Inside the scooter's battery, this frame holds the upper ends of 14 cells and dams the resin poured round them. Datum: the middle of the block, at the cells' upper ends.

- Cells: 18.4 across, pitch 19.2. Rows at x 24.9, 8.3, -8.3 and -24.9 hold 4, 3, 4 and 3. Plus is up in the whole first row, in the third but for its last cell (y 28.8), and in the fourth row's last (y 19.2). There the can's rim lies 1.2 lower, and its vent must stay free.
- Strips on the cells: 7 wide, 0.3 thick. Counted toward +y, one joins the first two cells of the first row and of the second, one the first two of the third and of the fourth, one the last two of the third with the last of the second and of the fourth, and one the last two of the first. A strip on four cells also fills the triangles between them.
- Lid: room 69.9 by 77.7 at this height, its corners 7.5 in radius, with a sealing ledge 1.5 up. Nine ribs between cells, 13.3 long and 1.9 thick, end level with the ledge and press down with up to 2 kN in all.
- Gas and wires must pass the resin, which ends 47.2 down, at x -24, y ±33.6, and meet tubes 50.2 down.
- Contact carrier: 2 mm pegs at (-2.8, -19.2) and (2.8, -9.6).

Yearly need: 20,000.

The frame is a plate 69.6 by 77.4 with cups 6 deep (4.8 at the plus ends), 18.65 widening to 18.8, so each cell enters easily and is bedded in sealant. Between two cups the wall would be only 0.55 thick and would not fill in the mould, so it is left open there.

At each plus end the cup's floor is a ring with a 10 mm window. It covers the can's rim, which is at minus, so a strip cannot bridge the two, and it leaves the vent free. Recesses 7.6 wide and 1.4 deep sink the strips below the face, so the lid's ribs bear on the plate and never on a strip.

Two tubes, 9.8 across at the root and 50.2 long, pass 3 beyond the resin's surface, so their joint stays dry.

PC-ABS V0 is flame-retardant and insulates. The piece is injection moulded with its sprue in the middle of the plate, which leaves the sealing rim smooth.

The model, in FreeCAD:

```python
"""Upper cell frame. The brief's datum, at the cells' upper ends, lies at z = 104.4 here (CELL_TOP); x, y and the way up are the same."""

import math
import FreeCAD as App
import Part
from FreeCAD import Vector

UP = Vector(0, 0, 1)
RIB_DRAFT = 0.55
CELL_Z = 39.4
CELL_PITCH = 19.2
CELL_L = 65
CAP_H = 1.2
CELL_ROW, CELL_TOP = CELL_PITCH * math.sin(math.radians(60)), CELL_Z + CELL_L
COLUMNS = [(1.5 - column) * CELL_ROW for column in range(4)]
CELLS = [(x, (k - (count - 1) / 2) * CELL_PITCH) for x, count in zip(COLUMNS, (4, 3, 4, 3)) for k in range(count)]
PAIRS = [(0, 1), (4, 5), (7, 8), (11, 12), (9, 13), (6, 10), (2, 3)]  # in series, from minus to plus
PLUS_UP = {k for p in PAIRS[::2] for k in p}
STRIP_W = 7
FRAME_LIP = 1.4
FRAME_DEPTH = 6
FRAME, FRAME_R, CUP, VENT_WINDOW, CHIMNEYS = (69.6, 77.4), 7.4, (18.65, 18.8), 10, [(-24, -33.6), (-24, 33.6)]
FRAME_TOP = CELL_TOP + FRAME_LIP
NODE = CELL_ROW / 3
CARRIER_PEGS = [(COLUMNS[2] + NODE, -CELL_PITCH), (COLUMNS[1] - NODE, -CELL_PITCH / 2)]
POTTING_Z = 57.2
CHIMNEY_JOINT = POTTING_Z - 3


def outline(spots, r):
    """A wire that runs r outside the counterclockwise spots, with arcs round the outer corners."""
    points = [Vector(x, y, 0) for x, y in spots]
    if r == 0:
        return Part.makePolygon(points + points[:1])
    corners = []
    for a, b, c in zip(points[-1:] + points[:-1], points, points[1:] + points[:1]):
        d1, d2 = (b - a).normalize(), (c - b).normalize()
        n1, n2 = d1.cross(UP), d2.cross(UP)
        if d1.cross(d2).z < -0.001:  # an inner corner stays sharp
            corners.append([b + (n1 + n2) * (r / (1 + n1.dot(n2)))])
        else:
            corners.append([b + n1 * r, b + (d1 - d2).normalize() * r, b + n2 * r])
    edges = []
    for corner, following in zip(corners, corners[1:] + corners[:1]):
        if len(corner) == 3:
            edges.append(Part.Arc(*corner).toShape())
        edges.append(Part.LineSegment(corner[-1], following[0]).toShape())
    return Part.Wire(edges)


def rectangle(width, depth, r):
    x, y = width / 2 - r, depth / 2 - r
    return outline([(-x, -y), (x, -y), (x, y), (-x, y)], r)


def post(at, d, length, way, draft):
    """A boss or a core pin: d across at its root, and drafted."""
    return Part.makeCone(d / 2, d / 2 - length * math.tan(math.radians(draft)), length, at, way)


def block(at, width, depth, height, r, draft, angle=0):
    """A rib, pad or pocket that stands on at (hangs, if height is negative), and is drafted."""
    inset = abs(height) * math.tan(math.radians(draft))
    root = rectangle(width, depth, r)
    tip = rectangle(width - 2 * inset, depth - 2 * inset, r - inset if r else 0)
    solid = Part.makeLoft([root, tip.translated(Vector(0, 0, height))], True, True)
    solid.Placement = App.Placement(at, App.Rotation(UP, angle))
    return solid


def frame_blank(end, height):
    """A cell frame's outline, from the cells' end at that height."""
    spots = [CELLS[k] for k in (0, 3, 6, 10, 13, 11, 7, 4)]
    inset = abs(height) * math.tan(math.radians(RIB_DRAFT))
    root = outline(spots, 10.6).translated(Vector(0, 0, end))
    tip = outline(spots, 10.6 - inset).translated(Vector(0, 0, end + height))
    blank = Part.makeLoft([root, tip], True, True)
    return blank.common(block(Vector(0, 0, end), *FRAME, height, FRAME_R, RIB_DRAFT))


def chimneys(end, way, d=9.8):
    """Two tubes lead the leads and a venting cell's gas through the resin. The upper frame's pass right through it, so their joint stays dry."""
    return [post(Vector(x, y, end), d, abs(end - CHIMNEY_JOINT), Vector(0, 0, -way), RIB_DRAFT) for x, y in CHIMNEYS]


def frame_pockets(end, way):
    """A cup for each cell and a recess for each strip. Over a plus end the cup's floor is a ring that covers the can's rim and leaves the vent free."""
    plus = [k for k in range(len(CELLS)) if (k in PLUS_UP) == (way > 0)]
    cups = [Part.makeCone(CUP[0] / 2, CUP[1] / 2, FRAME_DEPTH + 1, Vector(x, y, end - way * CAP_H * (k in plus)), Vector(0, 0, -way))
            for k, (x, y) in enumerate(CELLS)]
    windows = [Part.makeCylinder(VENT_WINDOW / 2, CAP_H + FRAME_LIP, Vector(*CELLS[k], end - way * CAP_H), Vector(0, 0, way)) for k in plus]
    joined = [[CELLS[k] for p in PAIRS[max(n - 1, 0):n + 1] for k in p] for n in range(int(way > 0), len(PAIRS) + 1, 2)]
    recesses = [Part.Face(strip_outline(spots, STRIP_W + 0.6).translated(Vector(0, 0, end))).extrude(Vector(0, 0, way * FRAME_LIP))
                for spots in joined]
    # Where a cup's wall would be too thin to fill, it is left open: between two cells, and at the flats of the rim
    between = [(a, b) for a in CELLS for b in CELLS if a < b and math.dist(a, b) < CELL_PITCH + 1]
    outward = [((x, y), (x + dx, y + dy)) for x, y in CELLS for dx, dy in ((CELL_PITCH, 0), (-CELL_PITCH, 0), (0, CELL_PITCH), (0, -CELL_PITCH))
               if abs(x + dx / 2) > FRAME[0] / 2 - 1 or abs(y + dy / 2) > FRAME[1] / 2 - 1]
    gaps = []
    for spans, width in ((between, 4), (outward, 6.4)):
        for a, b in spans:
            floor = end - way * CAP_H * any(CELLS[k] in (a, b) for k in plus)
            gaps.append(block(Vector((a[0] + b[0]) / 2, (a[1] + b[1]) / 2, floor), 4, width, -way * (FRAME_DEPTH + 1), 0, -1,
                              math.degrees(math.atan2(b[1] - a[1], b[0] - a[0]))))
    mouths = [post(Vector(x, y, end), 7.6, FRAME_LIP, Vector(0, 0, way), -3) for x, y in CHIMNEYS]
    return [*cups, *windows, *recesses, *gaps, *chimneys(end, way, 7.6), *mouths]


def strip_outline(spots, width):
    """An arm between each two neighbours; the space that arms enclose is filled in."""
    x, y = (sum(values) / len(spots) for values in zip(*spots))
    return outline(sorted(spots, key=lambda spot: math.atan2(spot[1] - y, spot[0] - x)), width / 2)


# It dams the resin: a bead of non-sag sealant in each cup beds the cell, and one round its rim seals it to the lid's ledge
frame = frame_blank(CELL_TOP, -FRAME_DEPTH)
frame = frame.multiFuse([block(Vector(0, 0, CELL_TOP), *FRAME, FRAME_LIP, FRAME_R, RIB_DRAFT), *chimneys(CELL_TOP, 1)]).removeSplitter()
frame = frame.cut(frame_pockets(CELL_TOP, 1))
frame = frame.cut([Part.makeCylinder(1.03, 3, Vector(x, y, FRAME_TOP), Vector(0, 0, -1)) for x, y in CARRIER_PEGS])

result = frame.removeSplitter()
Part.show(result)
```
